**Insulation for a clamping stud, 4,800 a year**

- Two steel channels squeeze a transformer's laminated core. M12 studs join them just outside the core's end. This part keeps a stud from touching the sheets. The core is earthed elsewhere, at one point only.
- Datum: the stud's axis and the core's middle plane.
- The edge of the core's widest sheets lies 10 mm from the axis, over 31 mm either side of the middle plane. Further out the sheets step back, by 7.5 mm at the first step.
- The channels' inner faces are 194 mm apart. As the stack varies and shrinks in drying, they may end up to 4 mm closer.
- Each stud is drawn up to 5 kN, and all of that must reach the core.
- The core hums at 100 Hz. Loose parts chafe.
- Surroundings: mineral oil, at up to 105 °C.

A bare stud against the core would bridge its sheets and earth it a second time, and current could then circulate. The sleeve is a tube of resin-coated paper, wound on a mandrel and cured, which insulates and bears hot oil.

Its 20 mm outside diameter fills the 10 mm between the stud's axis and the core's edge, so the sleeve just meets the sheets. The 12.3 mm bore leaves 0.15 mm all round an M12 thread for gum. Bonded to the stud, the sleeve can't rattle and wear through. That leaves a wall of 3.85 mm.

The length is 186 mm, 8 mm less than the space between the channels. Even when they close by 4 mm, neither lands on the sleeve, and the stud's 5 kN still squeezes the core. The bare 4 mm at each end do no harm, since the sheets have stepped well back there.

The part in OpenSCAD (millimetres):

```openscad
// Stud sleeve. Insulates a yoke stud from the outer limb. It is shorter than the stack, so that the clamps squeeze the yoke; its bore is gummed before the stud goes in.
// Drawn along the stud's axis from one end, z = 0; the core's middle plane lies at z = 93.

$fn = 96;

core_size = 190;  // widest strip
clamp_pad_t = 2;
clamp_x = core_size / 2 + clamp_pad_t;
sleeve_play = 8;  // lengthwise: over twice a stack's tolerance and its shrinkage on drying, so that no clamp lands on a sleeve
stud_sleeve_d = 20;
stud_sleeve_bore = 12.3;
stud_sleeve_length = 2 * clamp_x - sleeve_play;
eps = 0.01;

difference() {
    cylinder(d = stud_sleeve_d, h = stud_sleeve_length);
    translate([0, 0, -eps])
        cylinder(d = stud_sleeve_bore, h = stud_sleeve_length + 2 * eps);
}
```
